An encoder disc, 1 mm thick with a 25.4 mm hole, is centred by camera on a turning tube and bonded. This part then locks it against a shoulder without shifting it. The tube has an M25 × 1 thread that starts 1.5 mm below the disc's lower face, which is the datum, and ends 5.7 mm below it.

A fixed bracket with a 35 mm bore surrounds the space from 2 to 6 mm below the disc, and a fixed circuit board closes it off at 6 mm. The read head's inner edge is at radius 18.5. The disc weighs 11 g and turns at up to 300 rpm, indoors and dry, and tightening is done from below before bracket and board go in. The yearly need is 800.

Little force is needed, since the bond already holds the disc and the disc weighs 11 g. Threadlocker keeps the nut from working loose. What counts is a clamping face square to the thread, so that tightening doesn't push the disc aside. Both are turned in one chucking, from 6061-T6, which is quick to cut and strong enough here.

The outside is 33 mm. That clears the fixed bracket by 1 mm and the read head by 2 mm. The length of 5.5 mm leaves 0.5 mm to the board and covers about 4 mm of full thread.

A spanner at the side would sweep over the disc's track, so the back has four half-round notches, 4 mm wide and 3 mm deep. They leave 2 mm of metal outside the thread. Their socket has four round pins and is made specially, since standard lock nut sockets have square tangs. The nut is tumbled and black anodised.

CAD program (CadQuery, mm):

```python
"""Disc nut, drawn upside down: z = 0 is the clamping face, against the disc's lower face, and +z points down in the motor."""

import cadquery as cq

EDGE = 0.5                  # edge break at the back
NUT_THREAD = 25
NUT_D = 33
NUT_L = 5.5
NUT_NOTCHES, NUT_NOTCH_W, NUT_NOTCH_DEPTH = 4, 4, 3


nut = (
    cq.Workplane("XY")
    .circle(NUT_D / 2)
    .extrude(NUT_L)
    .faces(">Z").edges().chamfer(EDGE)
    .faces("<Z").edges().chamfer(0.3)
    .faces(">Z").workplane(origin=(0, 0, NUT_L))
    .hole(NUT_THREAD)
    .polarArray(NUT_D / 2, 0, 360, NUT_NOTCHES)      # for a socket with four round pins
    .circle(NUT_NOTCH_W / 2)
    .cutBlind(-NUT_NOTCH_DEPTH)
)

result = nut
```
